- A toy quadcopter has a pretend camera eye. This piece is what people see of it: deep black, glossy, with a pupil. No light passes and there are no optics.
- It sits in a round frame. Datum: the lens axis and the frame's front plane, z outward.
- The frame's opening is 20.8 mm across at z -1.1 and widens to 21.4 at z -2.2.
- The frame's shoulder faces inward at z -2.1, in a pocket 24.2 across; the lens goes in from behind and is bonded there.
- A bumper ring meets walls first, but fingers, twigs and 1 m drops of the 100 g craft may still knock this piece.
- 100,000 a year.

The eye must shine and take knocks. Black polycarbonate does both straight from a polished cavity, with no paint to scratch.

The face is a shallow cap 20.6 across that rises 2 mm, from 1.1 below the frame's front plane to 0.9 above it. That curve catches a highlight as a real lens would. The pupil is a well 3 mm across and 0.8 deep at its edge, with a slightly domed floor, so it reads as a second lens.

Behind the face a flange 23.6 across and 1.1 thick rests on the frame's shoulder. A knock from the front therefore loads the bond, while the shoulder stops the lens from falling out. The back is hollowed to a wall of about 1.1 mm, and 1.5 at the middle of the pupil, so that no thick spot sinks and spoils the gloss. The edge gate goes on the flange, out of sight.

The model, in build123d:

```python
"""Lens."""

from functools import cache
from math import sqrt
from build123d import *

LENS_R, LENS_SUNK, LENS_RISE, LENS_WALL = 10.3, 1.1, 2, 1.1
PUPIL_D, PUPIL_SUNK, PUPIL_RISE = 3, 0.8, 0.4
LENS_SEAT, LENS_FLANGE_R, LENS_FLANGE_T = 2.1, 11.8, 1.1


@cache
def make_lens():
    """A dummy: a glossy cap with a sunk pupil, and a flange behind the bezel's lip. Its axis is z."""
    radius = (LENS_R ** 2 + LENS_RISE ** 2) / (2 * LENS_RISE)
    face = lambda r, under=0: (r, LENS_RISE - LENS_SUNK - radius + sqrt(radius ** 2 - r ** 2) - under)
    pupil, inner, back = PUPIL_D / 2, LENS_R - LENS_WALL, -LENS_SEAT - LENS_FLANGE_T
    well = face(pupil)[1] - PUPIL_SUNK
    with BuildPart() as lens:
        with BuildSketch(Plane.XZ):
            with BuildLine():
                TangentArc((0, well + PUPIL_RISE), (pupil - 0.1, well), tangent=(1, 0))
                Line((pupil - 0.1, well), face(pupil))
                ThreePointArc(face(pupil), face(LENS_R / 2), face(LENS_R))
                Polyline(face(LENS_R), (LENS_R + 0.25, -LENS_SEAT), (LENS_FLANGE_R, -LENS_SEAT), (LENS_FLANGE_R, back), (inner + 0.2, back), face(inner, LENS_WALL))
                ThreePointArc(face(inner, LENS_WALL), face(LENS_R / 2, LENS_WALL), face(pupil + LENS_WALL, LENS_WALL))
                Polyline(face(pupil + LENS_WALL, LENS_WALL), (pupil + LENS_WALL / 2, well - LENS_WALL), (0, well - LENS_WALL), (0, well + PUPIL_RISE))
            make_face()
        revolve(axis=Axis.Z)
    return lens.part


result = make_lens()
```
